A microscope's lowest power, 4x, uses a single bought doublet. This part holds the doublet in the revolving nosepiece. Distances count downward from the shoulder that seats on the nosepiece.

- Nosepiece: RMS thread, 20.3 x 0.706 mm, at most 5 mm long, with a flat seat. Ports are 25.9 mm apart, and the neighbouring objectives are 24 mm across.
- Specimen: at 45 mm, in focus together with the other objectives.
- Doublet: 12.5 mm across, 4 mm thick at the edge plus a 1 mm crown on top. Its focus lies 41.8 mm below its flat face.
- Light: an aperture of at least 0.12, and a field 4.5 mm across without shading.
- At least 10 mm free above the slide.
- Screwed in and out by hand; wiped with ethanol.
- 3,000 a year.

Focus fixes the lens seat: 45 - 41.8 = 3.2 mm below the shoulder. The doublet drops in from the threaded end, into a 12.52 mm bore that centres it within 0.01 mm, and is cemented on a ledge 0.76 mm wide. Its crown ends 3 mm inside the spigot, out of reach of a knock.

Below the ledge the bore is 11 mm. That gives an aperture of 5.5 / 41.8 = 0.13. At the open end, 16 mm above the slide, light from the field's edge needs (5.5 - 2.25) x 16 / 41.8 + 2.25 = 3.5 mm of radius, so the 5.5 mm bore doesn't shade it.

The body is 24 mm across, which leaves 1.9 mm to its neighbours, and 29 mm long, enough to grip. The front edge is bevelled.

The thread ends 4.8 mm above the shoulder. A 1.1 mm relief at its foot lets the shoulder seat flat.

Turning suits it, because thread, shoulder and lens seat must share one axis. Brass cuts a clean fine thread, and chrome stands up to hands and ethanol.

CAD program (build123d, mm):

```python
"""Barrel 4x."""

from build123d import *

LENS_FIT = 0.02
RMS = 20.3
RMS_L = 4.8
OBJECTIVE_D = 24


def contour(z, *steps):
    """(r, z) corners from z upward. A step is (diameter, up to z) or (diameter, tapering to, up to z)."""
    points = []
    for *d, top in steps:
        points += [(d[0] / 2, z), (d[-1] / 2, top)]
        z = top
    return list(dict.fromkeys(points))


def turned(outside, bore=None, edge=0.3):
    """Revolves an outside and a bore about z, and breaks the square outer corners."""
    outer = contour(*outside)
    ring = [Vector(p) for p in outer + contour(*(bore or (outside[0], (0, outer[-1][1]))))[::-1]]
    corners = []
    for a, b, c in zip(ring[-1:] + ring, ring, ring[1:] + ring[:1]):
        seat = b in ring[len(outer) + 1:-1]
        come, go = (b - a).normalized(), (c - b).normalized()
        size = round(min(edge, (b - a).length / 3, (c - b).length / 3), 2)
        corners += [b - come * size, b + go * size] if size and b.X and not seat and come.cross(go).Z > 0.999 else [b]
    revolve(Plane.XZ * Face(Wire.make_polygon(corners)), Axis.Z)


SEAT_4X = -3.2
RMS_SPIGOT = ((19.3, 1.1), (RMS, RMS_L))

with BuildPart() as barrel:
    turned((-29, (22, OBJECTIVE_D, -28), (OBJECTIVE_D, 0), *RMS_SPIGOT), (-29, (11, SEAT_4X), (12.5 + LENS_FIT, RMS_L)))

result = barrel.part
```
